The sensor head on top of a toy drone has a round hole in its roof, which this trim part fills so that the head seems to have a lens. Nothing looks through it.

What it must suit, measured from the hole's axis and the underside of the roof:
- hole 9.4 mm across, roof 1.05 mm thick;
- walls of the sensor cells stand below the roof, 5.7 mm from the axis;
- the carry case leaves 7 mm above the roof;
- a child's finger may press on it with 8 N, and it must not fall into the head;
- the part goes in from below, before the head is closed;
- it lies in sunlight and gets rubbed in the case;
- 200,000 a year.

The disc is specified in smoked polycarbonate. That looks like glass but misses the need to stand rubbing: it scratches easily, and sunlight yellows it unless it is stabilised. Before the part is made, the material must change to smoked acrylic (PMMA), which is harder and lasts in sunlight; the shape can stay. The dark tint hides the inside of the head.

The visible part is 9.3 mm across, 0.05 mm clear of the hole all round. It rises 0.6 mm above the roof at its middle, where a small dome inside a stepped ring gives the look of a lens.

Below the roof, a flange 10.8 mm across is glued to the underside. It stays 0.3 mm clear of the sensor cells. A finger pushes it away from the roof, so the glue takes the load: the ring from 9.4 to 10.8 mm has 22 mm², and 8 N gives 0.36 MPa, which is low for a bonded joint.

The flange is a ring, hollow in the middle, so the disc inside the ring stays between about 1.2 and 1.5 mm thick. A solid plug would be over 2.5 mm thick there and would sink as it cools.

The model, in build123d:

```python
"""Turret eye. The lens-like disc on the turret; z = 0 is the underside of the hood."""

from build123d import *

TURRET_WALL = 1.05
EYE_D = 9.4

with BuildPart() as eye:
    with BuildSketch(Plane.XZ):
        with BuildLine():
            Polyline((0, 0.2), (EYE_D / 2 - 1.2, 0), (EYE_D / 2 - 1.1, -1.05), (EYE_D / 2 + 0.7, -1.05), (EYE_D / 2 + 0.7, 0), (EYE_D / 2 - 0.05, 0), (EYE_D / 2 - 0.05, TURRET_WALL - 0.3), (EYE_D / 2 - 0.4, TURRET_WALL + 0.2), (2.6, TURRET_WALL + 0.4), (2.3, TURRET_WALL + 0.2))
            TangentArc((0, TURRET_WALL + 0.6), (2.3, TURRET_WALL + 0.2), tangent=(1, 0))
            Line((0, TURRET_WALL + 0.6), (0, 0.2))
        make_face()
    revolve(axis=Axis.Z)

result = eye.part
```
